- The thumb piece of a spring catch at the back of a plug-in module.
- It sits on the end of a stainless leaf, 14 high and 0.9 thick. Datum: the leaf's middle plane and mid-height, and the module's back panel. The leaf ends 19.5 behind the panel and has a 4 mm hole 13.5 behind it.
- The thumb pushes it sideways, inward, with up to 20 N; it moves about 4.5 mm.
- The module's side plane is 3.05 outboard of the leaf's middle. An identical module may stand right beside it, with a handle 4.4 high at the same mid-height, on an ear 12 high that ends 9.5 behind the panel.
- Module height 38.5. Keep 3 clear of the panel and end within 30 of it.
- Air up to 50 °C, flame-retardant, 500,000 a year.

The neighbouring handle covers the middle of the leaf, so the thumb must press above or below it. That sets the height: at 30 mm the button stands 12.8 beyond the handle and 9 beyond the ear on either side.

I mould it in flame-retardant PC-ABS straight over the leaf's tip, which saves a fastening. Plastic fills the leaf's 4 mm hole and keys it. The body is 3.5 thick, with 1.3 on each face of the leaf, and 17 long, from 5 to 22 mm behind the panel, so it wraps the sharp end by 2.5.

Five ribs, 0.4 high, give the thumb grip on the outer face. With them the button reaches 2.15 from the leaf's middle and stays inside the module's side plane. The sides have 3 degrees of draft from the parting at mid-thickness, and the edges are rounded by 0.8.

CAD program (FreeCAD, mm):

```python
"""Latch button. Moulded over the leaf's tip.

Origin at mid-height, 2.05 outboard of the leaf's middle plane and 44.5 in front of the module's back panel.
X points inward, Y to the rear, Z up.
"""

import math

import FreeCAD as App
import Part
from FreeCAD import Vector

LEAF_T = 0.9
LEAF_W = 14
LEAF_L = 64
JOGGLE = 1.6
BUTTON_Y, BUTTON_L, BUTTON_W, BUTTON_T = 58, 17, 30, 3.5  # it stands 13 above and below the handle of a neighbour

ORIGIN = Vector(0, 0, 0)
X_AXIS = Vector(1, 0, 0)


def make_face(points):
    """Face in the XY plane, from its corners."""
    corners = [Vector(x, y, 0) for x, y in points]
    return Part.Face(Part.makePolygon(corners + corners[:1]))


def make_leaf_tip():
    """The leaf's last 17 mm, about the same origin."""
    key = Part.makeCylinder(2, JOGGLE + LEAF_T, Vector(0, BUTTON_Y, 0), X_AXIS)  # keys the button
    tip = Part.makeBox(LEAF_T, BUTTON_L, LEAF_W, Vector(JOGGLE, LEAF_L - BUTTON_L, -LEAF_W / 2))
    end_edges = [
        e
        for e in tip.Edges
        if e.CenterOfMass.y > LEAF_L - 0.01 and abs(e.CenterOfMass.z) > LEAF_W / 2 - 0.01
    ]
    return tip.makeFillet(2, end_edges).cut(key)


def make_button():
    """Rounded block, drafted 3 degrees both ways from its middle plane."""
    radius = 3
    end_radius = radius - BUTTON_T / 2 * math.tan(math.radians(3))
    length, width = BUTTON_L - 2 * radius, BUTTON_W - 2 * radius  # between the corners' axes
    outer, inner = middle - BUTTON_T / 2, middle + BUTTON_T / 2
    profile = make_face([(outer, 0), (inner, 0), (inner, end_radius), (middle, radius), (outer, end_radius)])

    core = Part.makeBox(BUTTON_T, length, width, Vector(outer, BUTTON_Y - length / 2, -width / 2))
    rim = []
    for angle, y, z, run in (
        (0, length / 2, width / 2, width),
        (90, -length / 2, width / 2, length),
        (180, -length / 2, -width / 2, width),
        (270, length / 2, -width / 2, length),
    ):
        corner = profile.revolve(ORIGIN, X_AXIS, 90)
        side = profile.extrude(Vector(0, 0, -run))
        for piece in (corner, side):
            piece.Placement = App.Placement(Vector(0, BUTTON_Y + y, z), App.Rotation(X_AXIS, angle))
            rim.append(piece)
    block = core.multiFuse(rim).removeSplitter()

    face_edges = [e for e in block.Edges if abs(abs(e.CenterOfMass.x - middle) - BUTTON_T / 2) < 0.001]
    return block.makeFillet(0.8, face_edges)


def make_rib():
    """Slot-shaped rib with sides drafted 20 degrees, centred on the button's outer face."""
    radius, height = 0.6, 0.4
    top_radius = radius - height * math.tan(math.radians(20))
    run = BUTTON_W - 5 - 2 * radius
    base = middle - BUTTON_T / 2
    top = base - height

    section = make_face([(base, -radius), (base, radius), (top, top_radius), (top, -top_radius)])
    bar = section.extrude(Vector(0, 0, run))
    bar.translate(Vector(0, 0, -run / 2))

    half_section = make_face([(base, 0), (base, radius), (top, top_radius), (top, 0)])
    ends = []
    for angle, z in ((0, run / 2), (180, -run / 2)):
        end = half_section.revolve(ORIGIN, X_AXIS, 180)
        end.Placement = App.Placement(Vector(0, 0, z), App.Rotation(X_AXIS, angle))
        ends.append(end)
    rib = bar.multiFuse(ends).removeSplitter()
    rib.translate(Vector(0, BUTTON_Y, 0))
    return rib


middle = JOGGLE + LEAF_T / 2
button = make_button()
rib = make_rib()
ribs = [rib.translated(Vector(0, 2.5 * i, 0)) for i in range(-2, 3)]  # thumb ribs

result = button.multiFuse(ribs).cut(make_leaf_tip()).removeSplitter()
Part.show(result)
```
